- Two of these, one from each side, form the level hip axis of a toy's leg.
- Distances are from the leg's middle plane, along the axis.
- Thigh: plastic boss from 7.5 to 11.3 mm with a 2.98 mm hole. The stud must turn with it.
- Hip frame: plastic cheek from 11.55 to 13.55 mm with a 4.2 mm hole, in which the stud turns about ±9°.
- Nothing may reach inside 7.5 mm, where a driving arm moves.
- It goes in from outside, after thigh and frame are together.
- Load: 10 N across the axis on each stud.
- Indoor use; the outer end shows.
- 600,000 a year.

At 600,000 a year a small stepped pin is a cold-heading job: C10C wire, upset at one end, with nickel for looks and against rust.

A through pin would cross the path of the driving arm, so each side has its own short stud. The 3 mm shank is 3.8 mm long and ends flush with the thigh's boss. Plain, it would have only 0.02 mm of grip in the 2.98 mm hole, and the plastic relaxes, so the stud could work loose. So it has a straight knurl, rolled on after heading: 24 ridges stand 0.05 mm proud of the shank and bite 0.06 mm into the wall of the hole, so the stud turns with the thigh. They stop 1 mm short of the shoulder, so that the plastic can close behind them. The 4 mm head is the bearing. Its shoulder stops on the thigh's face, which sets the depth, and it runs in the cheek with 0.2 mm of play. The head is 2.85 mm long, so it crosses the gap and the cheek and stands 0.6 mm proud.

Bending is slight: 10 N at 1.25 mm from the shoulder gives about 5 MPa in the shank.

CAD program (CadQuery, mm):

```python
"""Hip stud. z = 0 is its shoulder, 11.3 mm from the leg's middle plane, and +z points outward."""

import cadquery as cq

LEAD_IN = 0.3
THIGH_HALF = {"A": 9, "B": 11.3}
HIP_PIN_D, HIP_PIN_HEAD_D, HIP_PIN_HEAD_H = 3, 4, 0.6
HIP_BOSS_FACE = {"A": 5.6, "B": 7.5}  # inner end of the thigh's hip boss
HIP_CHEEK = 2
HIP_GAP = 0.25
KNURL_H, KNURL_RIDGES, KNURL_ENDS = 0.05, 24, (-3.2, -1)  # height over the shank, number of ridges, and the levels between which they run


def lathe(profile):
    """A revolve of (r, z) points about an upright axis."""
    return cq.Workplane("XZ").polyline(profile).close().revolve(360, (0, 0, 0), (0, 1, 0))


def hip_half(kind):
    return THIGH_HALF[kind] + HIP_GAP + HIP_CHEEK


def pin_seat(kind):
    """The shoulder's distance from the leg's middle plane. "B" is this stud: one goes in from each side, as the driving arm passes between them.
    "A" is the pin of another kind of leg, which goes right through and is held in the hip frame's cheek."""
    return hip_half(kind) if kind == "A" else THIGH_HALF[kind]


def pin_profile(kind):
    r, head, top = HIP_PIN_D / 2, HIP_PIN_HEAD_D / 2, hip_half(kind) + HIP_PIN_HEAD_H - pin_seat(kind)
    length = pin_seat(kind) + (hip_half(kind) if kind == "A" else -HIP_BOSS_FACE[kind])
    return [(0, -length), (r - LEAD_IN, -length), (r, LEAD_IN - length), (r, 0), (head, 0), (head, top - 0.2), (head - 0.2, top), (0, top)]


def knurl():
    """Straight ridges along the shank, with their feet sunk in it. They hold the stud in the thigh's boss."""
    inner, outer = KNURL_ENDS
    ridge = (
        cq.Workplane("XY")
        .polyline([(KNURL_H, 0), (-KNURL_H, 2 * KNURL_H), (-KNURL_H, -2 * KNURL_H)])
        .close()
        .extrude(outer - inner)
        .val()
    )
    return (
        cq.Workplane("XY", origin=(0, 0, inner))
        .polarArray(HIP_PIN_D / 2, 0, 360, KNURL_RIDGES)
        .eachpoint(lambda loc: ridge.moved(loc), useLocalCoordinates=True)
    )


def make_hip_stud():
    return lathe(pin_profile("B")).union(knurl())


result = make_hip_stud()
```
